Between the motor and the strain wave gear of a robot's shoulder we need a wall that keeps the grease in and carries the rotor's fixed bearing. With z = 0 at the motor housing's front face, the gear housing's bore is Ø110 and the circular spline begins at z = 4. The flexspline's rim, up to Ø80.7, also begins there. The wave generator's hub is Ø31.4 and reaches back to −2.2. On the motor side the windings come to −1, and the magnet ring, of 51 mm bore, begins at −4.5; the rotor's hub fills it from −15.7 back. The bearing is a sealed 6804, 20 × 32 × 7, and sees up to 157 N of thrust from the gear both ways. Twelve M5 screws pass on Ø100. Liquid gasket seals the joints of the housings. We build 20 yearly.

Length is short here, so the bearing goes inside the magnet ring, in a Ø40 boss that runs back to −14.7. Thrust comes from both sides: a 1.2 mm lip stops the outer ring in front, and a snap ring in a Ø33 groove holds it behind. The 1.95 mm land behind the groove sees 157 / (π × 33 × 1.95), about 0.8 MPa.

The disc is 4 mm thick at the rim, where spline and motor housing clamp it. Inside Ø86 it drops to 2.5 mm, so the flexspline's rim runs 1.5 mm clear. A Ø34 well gives the wave generator's hub 1.3 mm all round. The rear face is flat at z = 0, 1 mm off the windings.

The bearing centres the wave generator, so the rim is turned 0.01 under the measured bore of its housing. The shield is turned from 6061 bar, drilled and anodised clear. The rim and the bearing's seat are masked for that, as the coat would add up to 0.01 to the rim's diameter and take as much from the seat's.

CAD program (build123d, mm):

```python
"""End shield."""

import math
from types import SimpleNamespace as Sizes
from build123d import *

SHOULDER_Z = 450  # J2 above the bench
SNUG = 0.01  # a pilot that centres a wave generator is this much under its bore, to which it is matched
PRESS = 0.01  # the bearing's seat is bored this much under its outer ring
LEAD = 0.5  # lead-in chamfer
PILOT = 2.5  # length of a short pilot
WALL = 4.5  # of the cast links
THREAD = {  # pitch, tap drill, clearance hole, counterbore and its depth, head of ISO 4762, key
    2: Sizes(pitch=0.4, core=1.6, clear=2.2, bore=4.2, sink=2.2, head=3.8, key=1.5),
    2.5: Sizes(pitch=0.45, core=2.05, clear=2.9, bore=5, sink=2.8, head=4.5, key=2),
    3: Sizes(pitch=0.5, core=2.5, clear=3.4, bore=6, sink=3.3, head=5.5, key=2.5),
    4: Sizes(pitch=0.7, core=3.3, clear=4.5, bore=7.5, sink=4.5, head=7, key=3),
    5: Sizes(pitch=0.8, core=4.2, clear=5.5, bore=10, sink=6, head=8.5, key=4),
    6: Sizes(pitch=1, core=5, clear=6.6, bore=11, sink=7, head=10, key=5),
    10: Sizes(pitch=1.5, core=8.5, clear=11, bore=20, sink=11, head=16, key=8),
}
ROUND = 0.54  # the fullness of a round section
SHOULDER = Sizes(
    name="Shoulder", half_in=49.5, floor=73, crown=(32, 52), corner=7, edge=4, wall=5,
    rows=[(0, 88.5, 88.5, 88.5, 2, ROUND), (25, 86, 86, 86, 2, ROUND), (50, 84.2, 84.2, 83.5, 3, ROUND), (70, 84, 84, 79, 8, ROUND),
          (90, 84, 84, 70.5, 27, 0.58), (110, 84, 84, 64.5, 54, 0.72), (132, 84, 84, 66.5, 63.5, 0.86), (143, 84, 84, 69, 66.5, 0.87), (156, 84, 84, 69.5, 67.5, 0.88)],
    plate=134, plate_t=6.5, pcd=124, m=4, sunk=10, proud=16, depth=11, cap=76, cap_seat=72, plug=(5, 6),
    web=6, hub_screw=14, spigot=4.5, faced=144, boss=84, lip_id=140, lip_h=6, rim_h=7, way=11, way_z=59, well=30, screw=35, cable=5)
ELBOW = Sizes(
    name="Elbow", z=189, half_in=43, floor=24, crown=None, corner=9, edge=3, wall=WALL,
    rows=[(0, 67, 67, 67, 2, ROUND), (14, 69, 66.5, 66.5, 4, ROUND), (36, 74.5, 65, 63, 16, 0.6), (60, 75, 64, 60, 37, 0.68),
          (85, 75, 64, 58.5, 51, 0.8), (105, 75, 64, 58, 55.5, 0.86), (126, 75, 64, 58, 56, 0.86)],
    plate=111, plate_t=5, pcd=103, m=3, sunk=8, proud=12, depth=8, cap=62, cap_seat=59, plug=(4, 4), web=3.5, hub_screw=12, spigot=3,
    root_pcd=88, root_m=5, root_screw=25, root_depth=11.5, pilot=124, pad=(33, 29), faced=120, way=16, cable=5)
WRIST = Sizes(
    name="Wrist", z=161, half_in=35, floor=28, crown=None, corner=12, edge=2.5, wall=4,
    rows=[(0, 53, 53, 53, 2, ROUND), (14, 53.5, 53.2, 53, 3, ROUND), (32, 57, 55, 52.5, 10, 0.57), (50, 58, 56, 52.5, 29, 0.66),
          (72, 58, 56, 53.5, 47, 0.8), (90, 58, 56, 54, 51.5, 0.87), (104, 58, 56, 54, 52, 0.88)],
    plate=101, plate_t=5, pcd=93, m=3, sunk=8, proud=12, depth=8, cap=54, cap_seat=51, plug=(4, 4), web=3.5, hub_screw=12, spigot=3,
    root_pcd=63, root_m=4, root_screw=30, root_depth=10.6, pilot=96, pad=(25, 20), faced=127, way=12, cable=4)
DOWEL = Sizes(d=4, length=10, angle=90)  # clocks a link on its reducer, and a fork on its output ring
ELBOW_HOOD = Sizes(r=48, tail=26, foot=62, top=78, h=12, edge=4, ears=(-43, 41))
WRIST_HOOD = Sizes(r=43, tail=20, foot=54, top=96, h=21, edge=4, ears=(-51, 27))
UPPER = Sizes(half=48, drum=61, flare=68, neck=(46, 56), blend=9, tube=67, step=82, round=5, waist=28)
FORE = Sizes(half=41.5, drum=53, flare=56.5, neck=(40, 48), blend=7, tube=53, step=87, round=5, waist=19)
HAND = Sizes(
    half=33.5, wall=4, faced=136,
    rows=[(0, 33.5, 33.5, 57.5, 51, 0.87), (25, 33.5, 33.5, 54.5, 47, 0.87), (50, 33.5, 33.5, 45.5, 34, 0.86), (70, 33.5, 33.5, 37, 14, 0.7),
          (84, 35.5, 35.5, 36.5, 3, ROUND), (100, 37.3, 37.3, 37.3, 1.5, ROUND), (116, 37.5, 37.5, 37.5, 1.5, ROUND)])
J3_RINGS = Sizes(od=134, bright=14, dark=17, seal=(100, 110, 5), skirt=92, recess=76, stop_pcd=120, stop_z=21, track=(96, 122), window=118, buffer=(12, 20))
J5_RINGS = Sizes(od=106, bright=10, dark=13, seal=(88, 98, 5), skirt=83, recess=54, stop_pcd=76, stop_z=19.5, track=(72, 94), window=76, buffer=(10, 15))
ROLL_STOP = Sizes(at=171, d=6, length=24, slack=6.1, groove=7, roof=1.5, corner=2.2, window=4, window_to=15, buffer_at=20, play=0.15)  # window_to, buffer_at: degrees from the dog
RING = Sizes(lip=2.5, gap=0.5, web=7.5, screw=20, hub_screw=16, relief=0.2)
LARGE_PORT = Sizes(series="Harwin Datamate L-Tek", amps=3, pitch=2, ends=6.1, h=5.6, mated=9, tails=5, pin=0.5, hole=0.8, columns=9, mouth=6, y=22, rise=3.5, grams=2)
SMALL_PORT = Sizes(series="Harwin Gecko", amps=2, pitch=1.25, ends=5.3, h=4.9, mated=8, tails=4, pin=0.4, hole=0.55, columns=8, mouth=6, y=15.5, rise=3, grams=1)
LEAD_PORT = Sizes(columns=8, tails=3)  # motor, thermistor and brake
LARGE = Sizes(name="large", tail=20, shoulder=22, hexagon=17, end=16.6, bearing=(20, 32, 7), race=23.8, bearing_name="6804", wave=1.6, washer=(26.4, 31.6, 0.4), preload=50,
              brake=54, brake_l=14, brake_pcd=47, brake_m=4, brake_screw=16, brake_watts=7, disc=39, skirt=(56.5, 70), window=25.5, bridge=19, flat=29.5, board_pcd=63, board_hole=14,
              lead_r=31.5, port=LARGE_PORT, grams=Sizes(washer=0.7, brake=175, disc=22))
SMALL = Sizes(name="small", tail=17, shoulder=19.4, hexagon=14.5, end=13.8, bearing=(17, 26, 5), race=19.9, bearing_name="6803", wave=1.2, washer=(21.4, 25.6, 0.3), preload=30,
              brake=43, brake_l=12, brake_pcd=37.5, brake_m=3, brake_screw=12, brake_watts=4, disc=30, skirt=(46.8, 56), window=16, bridge=16, flat=24.4, board_pcd=51.2, board_hole=12,
              lead_r=25.9, port=SMALL_PORT, grams=Sizes(washer=0.3, brake=95, disc=11))
TUBE_13 = Sizes(d=13, bore=11.4, bush=15, bush_l=10, grams=3.3)
TUBE_10 = Sizes(d=10, bore=8.4, bush=12, bush_l=10, grams=2.6)
TUBE_8 = Sizes(d=8, bore=6.5, bush=10, bush_l=10, grams=2.1)
ROD_5 = Sizes(d=5, bore=3, bush=7, bush_l=8, grams=1.1, length=110)  # solid; bore: the hole in its encoder hub
TUBE_FLANGE = Sizes(t=1.5, h=4.5, gap=1, wall=2, head=2)  # lies under the output screws and bridges the input shaft; the tube's head sits on it
MOTOR_85 = Sizes(od=85, stack=13, winding=5.5, gap_d=63, bore=51, rim=2.2, slots=18, poles=20, torque=1.4, watts=350, grams=(164, 158, 121))
MOTOR_70 = Sizes(od=70, stack=10, winding=5, gap_d=51, bore=40, rim=2, slots=18, poles=20, torque=0.75, watts=270, grams=(89, 103, 72))
MOTOR_50 = Sizes(od=50, stack=8, winding=4, gap_d=35, bore=26, rim=1.6, slots=18, poles=20, torque=0.25, watts=130, grams=(40, 43, 33))
MOTOR = Sizes(gap=0.6, overhang=2, magnet=2.5, back=4.5, room=1, shoulder=1, lead=1.6)  # overhang: magnets beyond the stack; back: from the reducer to them
SIZE_25 = Sizes(name="25", od=115, ft=9, pcd=102, n=12, m=4, screw=20, body=90, depth=27.5, out_z=21, out_d=76, out_pcd=56, out_n=8, out_m=6, out_depth=10,
                bore=29, shaft=35, in_d=42, in_l=6, in_pcd=35.5, in_m=3, in_screw=10, web=6, motor=MOTOR_85, rear=LARGE, tube=TUBE_13)
SIZE_20 = Sizes(name="20", od=95, ft=8, pcd=84, n=12, m=3, screw=16, body=74, depth=25.5, out_z=19, out_d=62, out_pcd=46, out_n=8, out_m=4, out_depth=8,
                bore=21, shaft=26, in_d=34, in_l=6, in_pcd=27.5, in_m=3, in_screw=10, web=6, motor=MOTOR_70, rear=LARGE, tube=TUBE_13)
SIZE_17 = Sizes(name="17", od=84, ft=7, pcd=74, n=12, m=3, screw=16, body=64, depth=17, out_z=17, out_d=54, out_pcd=38, out_n=8, out_m=4, out_depth=8,
                bore=14, shaft=17, in_d=27, in_l=3, in_pcd=22.2, in_m=2, in_screw=16, web=13.5, motor=MOTOR_50, rear=SMALL, tube=TUBE_10)
SIZE_14 = Sizes(name="14", od=70, ft=18.5, pcd=64, n=8, m=3, screw=30, body=55, depth=2, out_z=20.5, out_d=49, out_pcd=43, out_n=8, out_m=3, out_depth=4.5,
                bore=11, in_pcd=15.5, in_m=2, in_screw=10, in_depth=6, motor=MOTOR_50, rear=SMALL, tube=TUBE_8)
ADAPTER = Sizes(t=2, skirt=1.5, boss=37, h=7, relief=22, screw=6)  # J7's tube flange, which brings the output's screw circle in to the nose's
SIZE_32 = Sizes(name="32", od=114, ft=49.5, pcd=100, n=12, m=5, screw=65, ties=(15, 165, 195, 345), tie=55, depth=0, out_z=59, out_d=50, out_pcd=40, out_n=8, out_m=6,
                out_depth=9.5, pins=(0, 90, 180, 270), pin_d=5, pin_l=30, motor=MOTOR_85, rear=LARGE, tube=ROD_5)
CUP = Sizes(od=110, width=14, teeth=81.4, rim=80.7, inside=77.8, wall=1, corner=3.5, reach=23.8, boss=52, boss_t=6.8, bore=26, m=5, screw=16,
            plug=77.2, balls=(64.4, 69), hub=31.4, hub_out=6.2, shaft=14, keyway=2.3)
GEAR_CASE = Sizes(flange=6, skirt=4.5, room=86, spigot=88, top=60, washer=3, plate_hole=12)
SHIELD = Sizes(t=4, web=2.5, boss=40, gap=1.3, lip=1.2, land=2)  # closes the gear's grease room, and holds the rotor's fixed bearing between a lip and a snap ring
SNAP_RING = Sizes(t=1, w=1.75, groove=33, slot=1.1, gap=4)  # SB 32, whose lack of lugs keeps it clear of the bearing's inner ring
HOUSING = Sizes(flange=3, sleeve=2, wall=3, end_play=0.5, lip=0.8, floats=0.4)  # floats: the rear bearing's outer ring, behind its lip
ENCODER = Sizes(gap=0.7, web=4, between=0.8, hub=4.5, disc=1.3, air=1.4, seat=3.7, collar=0.8, rotor=(30, 44), output=(15, 29), m=2.5, screw=4, thread=5, access=2.7)
SUPPORT_BIG = (88.9, 101.6, 6.35)  # thin section bearings opposite the pitch drives
SUPPORT_SMALL = (76.2, 88.9, 6.35)
SUPPORT = Sizes(wall=2.5, shoulder=2, end_play=0.4, sunk=0.5, window=14, hole_x=68.5, race=2.2)
J1_SEAT, J2_SEAT, J4_SEAT, J6_SEAT, J7_SEAT = 15, 12, 35, 29, 99
for r in (SIZE_32, SIZE_25, SIZE_20, SIZE_17, SIZE_14):  # heights along a cartridge
    r.rotor_z = -r.depth - (HOUSING.end_play if r is SIZE_14 else MOTOR.back)
    r.rotor_end = r.rotor_z - r.motor.stack - 2 * MOTOR.overhang
    r.stack_z = r.rotor_z - MOTOR.overhang
    r.stack_end = r.stack_z - r.motor.stack
    r.wall_z = r.stack_end - r.motor.winding - MOTOR.room
    r.bearing_z = r.wall_z - HOUSING.lip - HOUSING.floats
    r.brake_z = r.bearing_z - r.rear.bearing[2] - r.rear.wave
    r.ring_z = r.brake_z - r.rear.brake_l - ENCODER.gap
    r.tail_z = r.ring_z - ENCODER.web
    r.hub_z = r.tail_z - ENCODER.between
    r.tube_z = r.hub_z - ENCODER.seat
    r.disc_z = r.hub_z - ENCODER.hub - ENCODER.disc
    r.board_z = r.disc_z - ENCODER.air
    r.barrel = r.motor.od + 2 * HOUSING.wall
for r in (SIZE_25, SIZE_20, SIZE_17, SIZE_14):
    r.flange, r.sleeve, r.ties, r.pins, r.pin_d = HOUSING.flange, r.body + 2 * HOUSING.sleeve, (), (DOWEL.angle,), DOWEL.d
for r in (SIZE_25, SIZE_20, SIZE_17):  # the closed units; link_z and hole: where the next link bears, and its opening; neck_z: where the tube's head sits
    r.input_z = -r.depth - r.in_l
    r.head_z = r.input_z - r.web
    r.link_z, r.neck_z, r.hole = r.out_z + TUBE_FLANGE.t, r.out_z + TUBE_FLANGE.h, r.shaft + 2 * (TUBE_FLANGE.gap + TUBE_FLANGE.wall) + 1
SIZE_14.link_z = SIZE_14.neck_z = SIZE_14.out_z + ADAPTER.h
for rear in (LARGE, SMALL):  # widths of the bus and the motor socket
    rear.port.w, rear.lead_port = ((n - 1) * rear.port.pitch + rear.port.ends for n in (rear.port.columns, LEAD_PORT.columns))
SIZE_32.flange, SIZE_32.sleeve, SIZE_32.link_z, SIZE_32.hole = GEAR_CASE.flange, SIZE_32.barrel, SIZE_32.out_z, GEAR_CASE.plate_hole
CUP.seat = SHIELD.t + CUP.width
CUP.face = CUP.seat + CUP.reach
CUP.screw_z = CUP.face - CUP.boss_t - GEAR_CASE.washer
CUP.hub_z = SHIELD.t - CUP.hub_out
SHIELD.bearing_z = CUP.hub_z - SHIELD.gap - SHIELD.lip
SHIELD.end = SHIELD.bearing_z - LARGE.bearing[2]
SNAP_RING.z = SHIELD.end - SNAP_RING.t
SHIELD.groove_z = SNAP_RING.z - (SNAP_RING.slot - SNAP_RING.t) / 2
SHIELD.back = SNAP_RING.z - SHIELD.land
for rings, r, fork in ((J3_RINGS, SIZE_20, ELBOW), (J5_RINGS, SIZE_17, WRIST)):  # heights of a roll joint's rings
    rings.reducer, rings.fork = r, fork
    rings.top = r.ft + RING.lip + rings.seal[2]
    rings.face = rings.top + RING.gap + rings.dark
    rings.seat = fork.z - rings.face
    rings.end = rings.seat + rings.top - rings.bright - 0.1
    rings.pin_z = rings.stop_z - RING.gap - ROLL_STOP.length
    rings.nose_z, rings.track_z = min(rings.top + RING.gap, r.out_z - PILOT), rings.stop_z + ROLL_STOP.roof
for fork, drum, r, seat, bearing in ((SHOULDER, UPPER, SIZE_32, J2_SEAT, SUPPORT_BIG), (ELBOW, FORE, SIZE_20, J4_SEAT, SUPPORT_BIG), (WRIST, HAND, SIZE_17, J6_SEAT, SUPPORT_SMALL)):
    fork.drum, fork.reducer, fork.seat, fork.bearing, fork.bore = drum, r, seat, bearing, r.od + 1
    fork.length, fork.cable_x, fork.drive_x, fork.cheek = fork.rows[-1][:4]
    fork.bearing_x = SUPPORT.sunk - drum.half
    fork.plate_h = fork.drive_x - seat - r.link_z
    fork.master = fork.plug[0] - 1
    fork.recess = fork.plate + 0.4
    fork.ring_l = fork.cable_x + fork.bearing_x + bearing[2]
    fork.groove_z = bearing[2] / 2 - fork.ring_l
    drum.fork = fork
UPPER.rings, FORE.rings = J3_RINGS, J5_RINGS
SHOULDER.z = SHOULDER_Z - SHOULDER.length
SHOULDER.output_z = J1_SEAT + SIZE_25.out_z
SHOULDER.link_z = J1_SEAT + SIZE_25.link_z
SHOULDER.screw_z = SHOULDER.output_z + SHOULDER.screw - SIZE_25.out_depth + 1.5
ELBOW.hood, WRIST.hood = ELBOW_HOOD, WRIST_HOOD


def polar(pcd, angles):
    """Points on a bolt circle."""
    return [(pcd / 2 * math.cos(math.radians(a)), pcd / 2 * math.sin(math.radians(a))) for a in angles]


def spread(n, phase=None):
    """n even angles, by default half a step off the x axis."""
    return [(180 / n if phase is None else phase) + 360 * k / n for k in range(n)]


def chamfered(corners):
    """A half section from corners (diameter, z) or (diameter, z, chamfer), as points (radius, z)."""
    points, out = [Vector(c[0] / 2, c[1]) for c in corners], []
    for k, (p, corner) in enumerate(zip(points, corners)):
        ends = [p + (q - p).normalized() * corner[2] for q in (points[k - 1], points[(k + 1) % len(points)])] if len(corner) > 2 else [p]
        out += [(round(e.X, 4), round(e.Y, 4)) for e in ends]
    return out


def turned(section):
    """The sketch of a turned piece's half section."""
    with BuildSketch(Plane.XZ) as sketch:
        with BuildLine():
            Polyline(*chamfered(section), close=True)
        make_face()
    return sketch.sketch


def ring(bore, outside, low, high, edge=None):
    """The half section of a plain ring."""
    return [(d, z, edge) if edge else (d, z) for d, z in ((bore, low), (outside, low), (outside, high), (bore, high))]


def flange_holes(r):
    return polar(r.pcd, spread(r.n))


def end_shield_section():
    s, seat, well, floor = SHIELD, LARGE.bearing[1] - PRESS, CUP.hub + 2 * SHIELD.gap, CUP.hub_z - SHIELD.gap
    return [(seat, s.back, LEAD), (s.boss, s.back, LEAD), (s.boss, 0), (CUP.od - SNUG, 0), (CUP.od - SNUG, s.t, LEAD), (GEAR_CASE.room, s.t), (GEAR_CASE.room, s.web),
            (well, s.web), (well, floor), (LARGE.bearing[1] - 3, floor), (LARGE.bearing[1] - 3, s.bearing_z), (seat, s.bearing_z)]


def make_gear_ring(section):
    """A ring of J2 that the flange screws pass through."""
    with BuildPart() as body:
        revolve(turned(section), Axis.Z)
        with Locations(*flange_holes(SIZE_32)):
            Hole(THREAD[SIZE_32.m].clear / 2)
    return body.part


with BuildPart() as shield:
    add(make_gear_ring(end_shield_section()))
    revolve(turned(ring(LARGE.tail, SNAP_RING.groove, SHIELD.groove_z, SHIELD.groove_z + SNAP_RING.slot)), Axis.Z, mode=Mode.SUBTRACT)

result = shield.part
```
